- Clamps a small aircraft's propeller on the motor shaft and ends it in a smooth tail.
- Shaft: M5 x 0.8, left-hand, standing 7 mm out of the hub.
- Hub: glass-filled nylon, 17 mm across, flat face. Behind it is a metal driver, 14 mm across, narrowed to 11 mm at its face against the motor.
- Motor torque: up to 0.26 N·m, passed on by friction at the driver.
- Speed: about 10,000 rpm, so it must run true.
- Crews change propellers in the field with a pocket tool and no spanner.
- 150 a year, plus spares.

A nut that turns at 10,000 rpm should be round and cut about one axis, so I turn it from 6061 aluminium bar. It is 11 mm across and 14 mm long, straight for the first 5 mm and then tapering to a blunt tip.

The left-hand thread is 8.4 mm deep. The shaft enters 7 mm, so the nut seats on the hub before the shaft bottoms.

The driver's smaller face, against the motor, needs the most clamping. To pass 0.26 N·m at its mean radius of 4 mm with a friction of 0.3, the clamp needs 0.26 / (0.3 x 0.004) = 217 N. On the nut's 75 mm² face that is 2.9 MPa, which the nylon hub carries easily.

A 2 mm cross hole, 9.5 mm from the face, takes a tommy bar. It lies beyond the thread, so the bar cannot damage it, and a hole right through keeps the nut balanced.

The part in build123d (millimetres):

```python
"""Spinner nut."""

import math
from build123d import *

def tan(degrees):
    return math.tan(math.radians(degrees))


SHAFT_D = 5
SPINNER_D = 11
SPINNER_LONG = 14
SPINNER_THREAD = 8.4
BOTTOM = (Align.CENTER, Align.CENTER, Align.MIN)
SPINNER = [(0, 0), (SPINNER_D / 2, 0), (SPINNER_D / 2, 5), (4.6, 10), (3.2, 13), (1.5, SPINNER_LONG), (0, SPINNER_LONG)]


def turned(section):
    with BuildPart() as piece:
        with BuildSketch(Plane.XZ):
            with BuildLine():
                Polyline(*section, close=True)
            make_face()
        revolve()
    return piece.part


SPINNER_DRILL, TOMMY_Z, TOMMY_D = 10.5, 9.5, 2  # cross hole for the tommy bar

with BuildPart() as nut:
    add(turned(SPINNER))
    Cylinder(SHAFT_D / 2, SPINNER_THREAD, align=BOTTOM, mode=Mode.SUBTRACT)  # M5 left-hand, so that the drive tightens it
    add(turned([(0, 0), (2.1, 0), (2.1, SPINNER_DRILL), (0, SPINNER_DRILL + 2.1 / tan(59))]), mode=Mode.SUBTRACT)
    with Locations(Location((0, 0, TOMMY_Z), (90, 0, 0))):
        Cylinder(TOMMY_D / 2, 2 * SPINNER_D, mode=Mode.SUBTRACT)

result = nut.part
```
